Four rocking fingers hold the pan over a gas burner, and this part carries them and lifts off for washing. Take the burner's axis and the floor of the stove's seat recess as datum. The recess is 200 mm square at the floor with 35 mm corners, 2.5 mm deep, and has a 170 mm opening in its middle; the part must not turn in it. The burner's cap is 112 mm across, rises 3 mm above datum and needs air all round. On each diagonal a finger holder 7 mm wide stands 5 mm above datum, from 90 to 119 mm radius. When a small pan tips a finger by 8 degrees, its toe comes down at 75 to 78 mm radius, 0.7 mm above datum at its inner end, and presses with about 170 N while the holder is pulled up with 93 N. Flame, salt water and scouring are daily.

Heat and washing call for enamel, and the shape is a shallow dish, so the frame is drawn from 0.8 mm DC01 steel, pierced, and enamelled once the holders are welded on.

The outside is 198 mm square with 34 mm corners, which leaves 1 mm of play each side in the recess and cannot turn. Its flat top stands 5 mm above the recess floor and gives the holders their seat.

Inside, the sheet steps down to a ledge between about 72 and 84 mm radius. The ledge slopes inward by the same 8 degrees as a tipped finger, so the toe lands on its whole flat instead of an edge. The thin sheet under that toe is the place to proof-load.

The dish then drops to 5 mm below datum and ends in a 126 mm hole, which leaves a 7 mm ring of air round the cap.

The part in FreeCAD (millimetres):

```python
"""Support frame.

z = 0 is its flat top, 5 mm above the recess floor. SEAT_Z (the recess's rim),
NEST_Z (its floor) and FRAME_Z (the flat top) are heights over the table.
"""

import math

import FreeCAD as App
import Part
from FreeCAD import Vector

WIDTH = 300
SEAT_Z = 108.5
NEST_Z = SEAT_Z - 2.5
EDGE_PLAY = 0.08  # under trimmed edges that stand on a seat, for burr and coat
FRAME, FRAME_Z, FRAME_T, FRAME_HOLE = (198, 198, 34), 111, 0.8, 126
PIVOT = (87.5, 7)
ROCK = math.radians(8)
TOE_Z = -2.5
LANDING = [
    (
        PIVOT[0] + (r - PIVOT[0]) * math.cos(ROCK) - (TOE_Z - PIVOT[1]) * math.sin(ROCK),
        PIVOT[1] + (r - PIVOT[0]) * math.sin(ROCK) + (TOE_Z - PIVOT[1]) * math.cos(ROCK),
    )
    for r in (83, 70)
]  # a rocked finger's toe lies flat on it
DISH = [(0, 0), (88, 0), *LANDING, (66, -10), (0, -10)]


def turned(corners):
    """A solid of revolution about z from an outline of radii and heights."""
    points = [Vector(r, 0, z) for r, z in corners]
    outline = Part.Face(Part.makePolygon(points + points[:1]))
    return outline.revolve(Vector(0, 0, 0), Vector(0, 0, 1), 360)


def circles(shape):
    return [e for e in shape.Edges if isinstance(e.Curve, Part.Circle)]


def frame_form():
    dish = turned(DISH)
    dish = dish.makeFillet(4, [e for e in circles(dish) if e.Curve.Center.z < -1])

    form = Part.makeBox(FRAME[0], FRAME[1], 22, Vector(-FRAME[0] / 2, -FRAME[1] / 2, -22))
    form = form.makeFillet(FRAME[2], [e for e in form.Edges if e.BoundBox.ZLength > 21])
    form = form.makeFillet(2, [e for e in form.Edges if e.BoundBox.ZMin > -1])
    form = form.cut(dish).Solids[0]
    rim = max(circles(form), key=lambda e: e.Curve.Radius)
    return form.makeFillet(4, [rim]).Solids[0]


skirt_top = NEST_Z + EDGE_PLAY - FRAME_Z
skirt = Part.makeBox(
    WIDTH, WIDTH, 20, Vector(-WIDTH / 2, -WIDTH / 2, skirt_top - 20)
).cut(Part.makeCylinder(FRAME[0] / 2 - 5, 20, Vector(0, 0, skirt_top - 20)))
opening = Part.makeCylinder(FRAME_HOLE / 2, 22, Vector(0, 0, -22))

form = frame_form()
underside = min(form.Faces, key=lambda f: f.CenterOfMass.z)
frame = form.makeThickness([underside], -FRAME_T, 0.0001, True, False, 0, 0)
frame = frame.cut(skirt).cut(opening).removeSplitter()

result = frame
Part.show(result)
```
